Two identical plates, face to face, hold the eight free rollers of a 60 mm mecanum wheel. Each plate's outer face lies 15.5 mm from the wheel's mid-plane. It sits on a hub with a 17.9 mm spigot, 1.7 mm long, and a 34 mm shoulder 13.6 mm from the mid-plane, and is held by four M3 screws on a 24 mm circle.

The rollers' axes pass 23.75 mm from the wheel's axis, 45 degrees apart, each at 45 degrees to the wheel's plane. A 2 mm pin runs through each roller and needs a flat seat square to it, 14.3 mm from the roller's middle. Seen on the plate's outer face, that seat lies anticlockwise of the roller's middle. Nothing may reach the 30 mm radius on which the wheel rolls. A roller pushes along its pin with up to 30 N in knocks. 200 plates a year.

The pins need eight seats at 45 degrees to a flat disc, which is a job for bent tabs. I cut the plate by laser from 1.9 mm 5052-H32, an alloy that takes a bend radius of one thickness, and bend eight arms inward by 45 degrees. That needs no machining at an angle, apart from the pin holes, which are drilled square to the tabs.

Slits 1.5 mm wide part each arm from the disc. They end in a round, about 2 mm before the bend starts, so the bend doesn't tear the corner.

The arms are 8 mm wide at the bend. A 30 N push on the pin, about 6 mm away, gives some 40 MPa there, far below the alloy's yield. The tips have a 2.8 mm radius round a 2.2 mm hole and stay about 1 mm inside the rolling circle.

The 18.1 mm bore centres the plate on its spigot.

The model, in build123d:

```python
"""Left-hand plate. z = 0 is the face that looks away from the hub."""

from math import acos, atan2, cos, hypot, radians, sin, tan
from build123d import *

M3_CLOSE = 3.2
WHEEL_W = 31
ROLLERS, ROLLER_ANGLE, ROLLER_ORBIT = 8, 45, 23.75
ROLLER_L = 27
CORE_L = ROLLER_L + 0.4
BUSH_FLANGE_T = 0.5
ROLLER_END_PLAY = 0.1
PIN_HOLE = 2.2
DISC_T, DISC_BEND_R, DISC_SLIT_Y, DISC_SLIT_W, DISC_SLIT_END, TAB_R, ARM_BACK_R = 1.9, 1.9, 17, 1.5, 4.5, 2.8, 6
TAB_INNER = CORE_L / 2 + BUSH_FLANGE_T + ROLLER_END_PLAY  # from the roller's middle to a tab
TAB_LEG = (WHEEL_W / 2 - TAB_INNER * cos(radians(ROLLER_ANGLE)) - DISC_T) / sin(radians(ROLLER_ANGLE))
TAB_SETBACK = DISC_BEND_R * tan(radians(ROLLER_ANGLE / 2))
BEND_X = TAB_INNER * sin(radians(ROLLER_ANGLE)) - TAB_LEG * cos(radians(ROLLER_ANGLE)) - TAB_SETBACK
TAB_HOLE_X = TAB_LEG - TAB_SETBACK  # from the end of the bend to the pin
DISC_BORE = 18.1
HUB_PCD = 24
HUB_SCREWS = 4


def tangent_point(point, radius, side):
    """Where a line from a point touches a circle about the origin; side 1 lies anticlockwise of the point."""
    angle = atan2(point[1], point[0]) + side * acos(radius / hypot(*point))
    return radius * cos(angle), radius * sin(angle)


def turned_about_hub(point, arms):
    angle = radians(arms * 360 / ROLLERS)
    return point[0] * cos(angle) - point[1] * sin(angle), point[0] * sin(angle) + point[1] * cos(angle)


def disc_outline(arm_end):
    """A side plate's flat face, with its eight arms cut off at x = arm_end."""
    step, rim, slit_top = radians(360 / ROLLERS), ROLLER_ORBIT + TAB_R, DISC_SLIT_Y + DISC_SLIT_W
    heel = (rim * cos(step) - DISC_SLIT_Y) / sin(step)
    with BuildSketch(mode=Mode.PRIVATE) as arm:
        Polygon((0, 0), (DISC_SLIT_END, DISC_SLIT_Y), (DISC_SLIT_END, slit_top), (arm_end, slit_top), (arm_end, rim), (heel, rim), turned_about_hub((DISC_SLIT_END, DISC_SLIT_Y), 1), align=None)
        fillet(arm.vertices().sort_by_distance((heel, rim, 0))[0], ARM_BACK_R)
        with Locations((DISC_SLIT_END, DISC_SLIT_Y + DISC_SLIT_W / 2)):
            Circle(DISC_SLIT_W / 2, mode=Mode.SUBTRACT)
    with BuildSketch(mode=Mode.PRIVATE) as disc:
        with PolarLocations(0, ROLLERS):
            add(arm.sketch)
        Circle(DISC_BORE / 2, mode=Mode.SUBTRACT)
        with PolarLocations(HUB_PCD / 2, HUB_SCREWS, 45):
            Circle(M3_CLOSE / 2, mode=Mode.SUBTRACT)
    return disc.sketch


def tab_outline(plane):
    """The straight part of a tab; x = 0 is the end of the bend."""
    root = DISC_SLIT_Y + DISC_SLIT_W
    u, v = tangent_point((-TAB_HOLE_X, root - ROLLER_ORBIT), TAB_R, 1)
    with BuildSketch(plane, mode=Mode.PRIVATE) as tab:
        Polygon((0, root), (TAB_HOLE_X + u, ROLLER_ORBIT + v), (TAB_HOLE_X, ROLLER_ORBIT + TAB_R), (0, ROLLER_ORBIT + TAB_R), align=None)
        with Locations((TAB_HOLE_X, ROLLER_ORBIT)):
            Circle(TAB_R)
    return tab.sketch


def tab_face():
    """The first tab's face that looks away from the roller."""
    slope, outer_r = radians(ROLLER_ANGLE), DISC_BEND_R + DISC_T
    return Plane((BEND_X + outer_r * sin(slope), 0, outer_r * (1 - cos(slope))), x_dir=(cos(slope), 0, sin(slope)), z_dir=(-sin(slope), 0, cos(slope)))


bend_axis = Axis((BEND_X, 0, DISC_T + DISC_BEND_R), (0, -1, 0))
with BuildPart(mode=Mode.PRIVATE) as tab:
    with BuildSketch(Plane.YZ.offset(BEND_X)):
        with Locations((ROLLER_ORBIT + TAB_R, 0)):
            Rectangle(ROLLER_ORBIT + TAB_R - DISC_SLIT_Y - DISC_SLIT_W, DISC_T, align=(Align.MAX, Align.MIN))
    revolve(axis=bend_axis, revolution_arc=ROLLER_ANGLE)
    extrude(tab_outline(tab_face()), DISC_T, dir=tab_face().z_dir)
    with Locations(tab_face()):
        with Locations((TAB_HOLE_X, ROLLER_ORBIT)):
            Hole(PIN_HOLE / 2, DISC_T + 1)
with BuildPart() as plate:
    extrude(disc_outline(BEND_X), DISC_T, dir=(0, 0, 1))
    with PolarLocations(0, ROLLERS):
        add(tab.part)

result = plate.part
```
